A robot's cast foot is open underneath, and clean air at up to 1 kPa fills it to keep paint mist out. This piece closes the opening before the foot is bolted to the floor.

- Recess in the foot's underside: Ø318 mm, 7 mm deep, with a ledge in to Ø290.
- Twelve M5 threads in the ledge on a Ø304 circle, the first at 15°.
- A 1 mm rubber gasket on the ledge, to be squeezed to 0.8 mm.
- Button-head screws, 2.75 mm high. Nothing may stand below the foot's face, or the foot would rock.
- Wet floors; 300 pieces a year.

Depth decides the thickness. From the 7 mm recess I take 0.8 mm for the gasket and 2.75 mm for the screw heads, which leaves 3.45 mm. Steel sheet of 3.04 mm fits, and the heads end 0.4 mm inside the foot's face.

The air pushes with only 1 kPa × 0.066 m² = 66 N, so a flat disc without ribs is enough. Its stiffness serves the gasket: the screws are 79 mm apart, and the sheet has to press the rubber between them as well.

The disc is Ø317, which leaves 0.5 mm all round in the recess. Twelve Ø5.5 holes match the threads. The laser cuts outline and holes in one go, with no bending or machining after it. Paint protects the steel from the wet floor.

CAD program (CadQuery, mm):

```python
"""Floor cover. z = 0 is the side that lies on the gasket, and z points down to the floor."""

import cadquery as cq

FLOOR_RECESS, FLOOR_PCD, FLOOR_T = (318, 7), 304, 3.04  # the cover under the foot: diameter and height of its recess
CLEAR = {3: 3.4, 4: 4.5, 5: 5.5, 6: 6.6, 8: 9, 10: 11}  # ISO 273

cover = (
    cq.Workplane("XY")
    .circle((FLOOR_RECESS[0] - 1) / 2)
    .extrude(FLOOR_T)
    .faces(">Z")
    .workplane()
    .polarArray(FLOOR_PCD / 2, 15, 360, 12)
    .hole(CLEAR[5])
)

result = cover
```
